Where a lounger's seat and backrest meet, each panel ends in a cross board that carries two butt hinges. Take the board's hinged edge and the middle of its length as datum. The hinges, 80 mm long, are centred 148 mm to either side, and their 2 mm leaves lie on that edge. Each has three 3.5 x 25 mm screws at 28 mm pitch, 10 mm below the lying surface. The panel's side boards stand 440 mm apart, with round-ended mortises 38 x 10 mm and 29 mm deep, centred 30 mm from the hinged edge and 10 mm below the surface. The next slat begins 74 mm from that edge. A leaning user pushes each hinge against the edge with 260 N and across it with 85 N. Someone may also kneel on the board, with 1,100 N between supports 496 mm apart. It is outdoor furniture; 10,000 a year.

The hinge screws decide the direction of the grain. With it running across the lounger, they enter side grain, which holds them far better than end grain would. I choose acacia, 60 x 20 mm. Kneeling gives 136 Nm, or 34 MPa, and the gap to the next slat stays open for rain.

Six pilots, 2.5 mm wide and 24 mm deep, run in from the hinged edge at 120, 148 and 176 mm on either side of the middle. They lie at half thickness, with nearly 9 mm of wood above and below. The hinges mostly push on the edge, so the screws see little pull.

The tenons are 32 mm wide, 28 mm long and 9.9 mm thick, which leaves 0.1 mm for glue. They are cut square with disc cutters, as the mortises' round ends centre them, and their ends have 2 mm chamfers as a lead-in. Long edges are rounded to 1.5 mm, and the board is oiled.

The model, in FreeCAD:

```python
"""Hinge rail. The origin is the middle of its lying surface, with z up; the hinged edge is at y = -30."""

import FreeCAD as App
import Part
from FreeCAD import Vector

WIDTH = 560
PILOT = 2.5
HINGE_PILOT_L = 24
BOARD_W = 60
BOARD_T = 20
EASE = 1.5
HINGE_X = 148
HINGE_SCREWS = (-28, 0, 28)
HINGE_SCREW_Z = -10
SPAN = WIDTH - 2 * BOARD_W
TENON = (32, 10)
TENON_L = 28
TENON_LEAD = 2
TENON_PLAY = 0.1
CHEEK = 5
SIDES = (-1, 1)
HINGE_PILOTS = [side * HINGE_X + x for side in SIDES for x in HINGE_SCREWS]


def tenoned(w, t, tenon):
    wide, thick = tenon
    board = Part.makeBox(SPAN, w, t, Vector(-SPAN / 2, -w / 2, -t))
    long_edges = [e for e in board.Edges if e.BoundBox.XLength > 1]
    board = board.makeFillet(EASE, long_edges)

    length = SPAN + 2 * TENON_L
    height = thick - TENON_PLAY
    tenons = Part.makeBox(
        length,
        wide,
        height,
        Vector(-length / 2, -wide / 2, -CHEEK - thick / 2 - height / 2),
    )
    end_edges = [e for e in tenons.Edges if e.BoundBox.XLength < 1]
    tenons = tenons.makeChamfer(TENON_LEAD, end_edges)
    return board.fuse(tenons).removeSplitter()


def make_end_rail():
    return tenoned(BOARD_W, BOARD_T, TENON)


rail = make_end_rail()
for x in HINGE_PILOTS:
    pilot = Part.makeCylinder(
        PILOT / 2,
        HINGE_PILOT_L,
        Vector(x, -BOARD_W / 2, HINGE_SCREW_Z),
        Vector(0, 1, 0),
    )
    rail = rail.cut(pilot)

result = rail
Part.show(result)
```
